A pedestal fan's fixed column stands in a moulded foot, whose socket will be bored to suit it up to 36 mm, and carries a moulded cap on its upper end; 100,000 are needed each year. Inside, a shoe of 31.8 mm diameter fills the lower end, the cap's 31.7 mm plug fills the upper one, and a spring 30.5 mm outside moves between them. From the column's lower end as zero, the cap's shoulder sits at 459 mm, 3.5 mm screws enter from two opposite sides at 7 mm, and one 2.9 mm screw enters at 421 mm, a quarter turn round; the column is in full view in a living room and bears up to 7.7 N m of bending.

A smooth straight bore over 459 mm and a clean outside call for tube. Mild steel of 34 mm outside and 1 mm wall gives the 32 mm bore that shoe, cap and spring need.

Strength is no concern. The section modulus is 831 mm³, so 7.7 N m causes 9 MPa in the plain tube and little more at the lower holes, against a yield of 235 MPa. A costlier alloy or a thicker wall would gain nothing.

The tube is sawn to length and drilled in a jig. Two 3.8 mm holes face each other 7 mm from the lower end, and one 3.2 mm hole goes through a single wall 38 mm below the top. All three clear their screws, which grip in the plastic inside. Only the outside is painted, so the bore keeps its size.

The part in FreeCAD (millimetres):

```python
"""Column."""

import FreeCAD as App
import Part
from FreeCAD import Vector

COLUMN_D, COLUMN_WALL, COLUMN_BOTTOM, COLUMN_TOP = 34, 1, 28, 487
COLUMN_SCREW_Z = 35
CAP_SCREW_Z = -38


def tube(d, wall, length):
    outer = Part.makeCylinder(d / 2, length)
    inner = Part.makeCylinder(d / 2 - wall, length)
    return outer.cut(inner)


column_screw = Part.makeCylinder(
    3.8 / 2,
    2 * COLUMN_D,
    Vector(-COLUMN_D, 0, COLUMN_SCREW_Z - COLUMN_BOTTOM),
    Vector(1, 0, 0),
)
cap_screw = Part.makeCylinder(
    3.2 / 2,
    COLUMN_D,
    Vector(0, 0, COLUMN_TOP + CAP_SCREW_Z - COLUMN_BOTTOM),
    Vector(0, 1, 0),
)

column = (
    tube(COLUMN_D, COLUMN_WALL, COLUMN_TOP - COLUMN_BOTTOM)
    .cut(column_screw)
    .cut(cap_screw)
)

result = column
Part.show(result)
```
